One of four beams that carry a small quadcopter's motors. Datum: motor axis and the beam's underside; distances run inboard, in mm.

- Motor: sits on top, four M3 screws from below on a 9 square, 6.5 clear under its shaft. Its bell is 28 across and shouldn't take the first knock.
- Root: clamped between plates 3.0 apart, and between fences 12.08 apart, by M2.5 bolts at 114.6 and 128.6. An M2 lamp screw from below threads in at 121.6. The aircraft's centre is at 147.6, where four roots meet.
- A flat aluminium cover, 0.46 thick and 11.2 wide, is bonded on top from 13 inboard to the root, on 0.04 of glue.
- Thrust: 3.2 N upward. The motor may rise 1.5.
- The lamp's heat, about 1 W a beam, must flow outward.
- Low mass matters. Showers. 8,000 a year.

Stiffness, heat flow and low mass together point to aluminium. I mill 7075-T6, which also holds the lamp's thread, and anodise it black.

The shank is a trough 12 mm wide and 2.5 mm high, so cover and glue bring it to 3.0 mm. Its floor is 0.5 mm and its sides are 1 mm. Closed, the section has about 19 mm⁴ × 72,000 N/mm² = 1.4 N m², and the motor rises 3.2 × 114.6³ / (3 × 1.4 × 10⁶) = 1.15 mm.

The trough starts 16 mm from the motor axis and ends short of the outer bolt, so metal stays solid where screws clamp. It removes about 10 × 2 × 95 mm³, or 5 g. Two slots lighten the root beside the lamp's thread.

The motor pad is 22 mm across. A pierced tip reaches 18.3 mm beyond the axis, 4.3 mm past the bell, and takes the knock.

The model, in CadQuery:

```python
"""Arm. About the motor's axis, with x pointing outward. With its skin it is a closed box of 1.4 N m2, which also leads the lamp's heat out into the rotor's wash."""

import math
import cadquery as cq

ROTOR_X, ROTOR_Y = 120, 86
REACH = math.hypot(ROTOR_X, ROTOR_Y)
ARM_T = 3
ARM_W = 12
ARM_EDGE = 0.4
SKIN_T, SKIN_BOND, SKIN_END, ARM_FLOOR, ARM_SIDE, HOLLOW_FROM, HOLLOW_END, HOLLOW_R = 0.46, 0.04, 13, 0.5, 1, 36, 16, 3.5
SHANK_T = ARM_T - SKIN_T - SKIN_BOND
PAD_R, PAD_BLEND_R, TIP_AT, TIP_R, RELIEF_D = 11, 6, 14.8, 3.5, 6.5
TIP_WINDOW, TIP_WINDOW_R = [(8, -4.6), (16.2, 0), (8, 4.6)], 1
ARM_ROOT, INNER_BOLT, OUTER_BOLT, BOLT_HOLE_D = 15.5, 19, 33, 2.7
ROOT_SLOT, ROOT_SLOT_Y, RECESS_D, RECESS_DEPTH = (8, 3.2), 3.4, 8, 2
MOTOR_BOLTS, MOTOR_HOLE_D = 9, 3.2
LAMP_SCREW_R = 26
LAMP_THREAD_D = 2


def sin(a):
    return math.sin(math.radians(a))


def cos(a):
    return math.cos(math.radians(a))


def arm_outline():
    lean = math.degrees(math.acos((PAD_R - TIP_R) / TIP_AT))
    pad_x, pad_y = PAD_R * cos(lean), PAD_R * sin(lean)
    tip_x, tip_y = TIP_AT + TIP_R * cos(lean), TIP_R * sin(lean)
    # the blend's centre, and where the blend meets the pad
    blend_x, blend_y = -math.sqrt((PAD_R + PAD_BLEND_R) ** 2 - (ARM_W / 2 + PAD_BLEND_R) ** 2), ARM_W / 2 + PAD_BLEND_R
    share = PAD_R / (PAD_R + PAD_BLEND_R)
    neck_x, neck_y = blend_x * share, blend_y * share
    return (
        cq.Workplane("XY")
        .moveTo(ARM_ROOT - REACH, -ARM_W / 2)
        .lineTo(blend_x, -ARM_W / 2)
        .tangentArcPoint((neck_x, -neck_y), relative=False)
        .threePointArc((0, -PAD_R), (pad_x, -pad_y))
        .lineTo(tip_x, -tip_y)
        .threePointArc((TIP_AT + TIP_R, 0), (tip_x, tip_y))
        .lineTo(pad_x, pad_y)
        .threePointArc((0, PAD_R), (neck_x, neck_y))
        .tangentArcPoint((blend_x, ARM_W / 2), relative=False)
        .lineTo(ARM_ROOT - REACH, ARM_W / 2)
        .close()
    )


def tip_window():
    return cq.Workplane("XY").polyline(TIP_WINDOW).close().extrude(ARM_T).edges("|Z").fillet(TIP_WINDOW_R)


ROOT_BOLTS, ROOT_THREAD = [(INNER_BOLT - REACH, 0), (OUTER_BOLT - REACH, 0)], (LAMP_SCREW_R - REACH, 0)
ROOT_SLOTS = [(ROOT_THREAD[0], side * ROOT_SLOT_Y) for side in (-1, 1)]


def arm_hollow():
    length = REACH - HOLLOW_FROM - HOLLOW_END
    return (
        cq.Workplane("XY", origin=(0, 0, ARM_FLOOR))
        .center(-HOLLOW_END - length / 2, 0)
        .rect(length, ARM_W - 2 * ARM_SIDE)
        .extrude(ARM_T)
        .edges("|Z")
        .fillet(HOLLOW_R)
    )


outline, window, hollow = arm_outline(), tip_window(), arm_hollow()
skin = cq.Workplane("XY").box(REACH, 2 * ARM_W, ARM_T, centered=(False, True, False)).translate((-SKIN_END - REACH, 0, SHANK_T))
slots = cq.Workplane("XY", origin=(0, 0, ARM_FLOOR)).pushPoints(ROOT_SLOTS).slot2D(*ROOT_SLOT).extrude(ARM_T)

arm = (
    outline.extrude(ARM_T)
    .edges("|Z and <X")
    .fillet(3)
    .faces("<Z or >Z")
    .edges()
    .chamfer(ARM_EDGE)
    .cut(skin)
    .cut(hollow)
    .cut(slots)
    .cut(window)
)
arm = (
    arm.faces(">Z")
    .workplane(origin=(0, 0, ARM_T))
    .cboreHole(RELIEF_D, RECESS_D, RECESS_DEPTH)
    .rarray(MOTOR_BOLTS, MOTOR_BOLTS, 2, 2)
    .hole(MOTOR_HOLE_D)
    .pushPoints(ROOT_BOLTS)
    .hole(BOLT_HOLE_D)
    .pushPoints([ROOT_THREAD])
    .hole(LAMP_THREAD_D)
)

result = arm
```
